Two parallel beams carry the work in our wire EDM, 100 beams a year. Please design the beam.

It lies across two bars, 60 mm wide and 1100 mm apart between centres. Each bar offers it a pair of M10 threads, 36 mm apart along the beam. Heights count from the bars' tops.

- Plates 12 to 85 mm thick lie across both beams. They are clamped anywhere along the length by M10 x 120 screws from above, which pass through 17 mm of strap and washer.
- Blocks 500 mm tall must also fit. The upper jet rises to 621 mm, and we want 100 mm free over such a block.

Work of 600 kg may rest at mid-span, 2950 N on each beam. A sag of 0.1 mm is allowed. The work is live, with 100 V pulses of 6 A mean through the beams, and water-based fluid runs over everything. Heavy plates are dragged across the tops.

Stiffness sets the section. A bar of 60 x 95 mm sags 2950 x 1100³ / (48 x 200,000 x 4.29 million) = 0.095 mm.

On top of it, a 500 mm block would leave only 621 - 95 - 500 = 26 mm under the jet. A ledge 20 mm wide and 12 high along one side takes tall work instead, and leaves 109 mm. If a block touches only 100 mm of it, the ledge sees 2950 x 10 / (100 x 12² / 6) = 12 N/mm².

Stainless 420 conducts, resists the fluid and can be hardened against dragged plates. The beam is milled, hardened and ground.

Twenty-one clamp holes stand 50 mm apart. Only their top 25 mm is threaded; below that they are 11 mm wide. With a 12 mm plate the screw reaches 120 - 29 = 91 mm down, so it needs that free way and stops 4 mm above the underside. The four fixing screws are sunk 12 mm, clear of the plates.

CAD program (CadQuery, mm):

```python
"""Work beam."""

import cadquery as cq

STAND_W, WORK_BEAM_H, LEDGE = 60, 95, (20, 12)
STAND_SPAN = 1100
BEAM_SCREW_SPAN = 36
CLAMP_PITCH, CLAMP_HOLES, CLAMP_THREAD_L = 50, 21, 25

CLEARANCE = {3: 3.4, 4: 4.5, 5: 5.5, 6: 6.6, 8: 9, 10: 11, 12: 13.5, 16: 17.5}
COUNTERBORE = {3: 6.5, 4: 8, 5: 10, 6: 11, 8: 15, 10: 18, 12: 20}

WORK_BEAM_SCREW_D, WORK_BEAM_SCREW_GRIP = 10, 83
CLAMP_SCREW_D = 10


def wide(size, middle=0):
    return middle - size / 2, middle + size / 2


def make_work_beam():
    """Plates lie on its top, and the tallest work on its ledge. The clamps' screws run down through it."""
    length = STAND_SPAN + STAND_W
    beam = cq.Workplane("XY").box(STAND_W, length, WORK_BEAM_H, centered=(True, True, False))
    ledge = (
        cq.Workplane("XY", origin=(STAND_W / 2, 0, 0))
        .box(LEDGE[0], length, LEDGE[1], centered=(False, True, False))
    )
    screw_points = [(0, y) for middle in wide(STAND_SPAN) for y in wide(BEAM_SCREW_SPAN, middle)]
    return (
        beam.union(ledge)
        .faces("<Z").workplane(origin=(0, 0, 0))
        .rarray(1, CLAMP_PITCH, 1, CLAMP_HOLES)
        .cboreHole(CLAMP_SCREW_D, CLEARANCE[CLAMP_SCREW_D], WORK_BEAM_H - CLAMP_THREAD_L)
        .faces(">Z").workplane(origin=(0, 0, WORK_BEAM_H))
        .pushPoints(screw_points)
        .cboreHole(CLEARANCE[WORK_BEAM_SCREW_D], COUNTERBORE[WORK_BEAM_SCREW_D], WORK_BEAM_H - WORK_BEAM_SCREW_GRIP)
    )


result = make_work_beam()
```
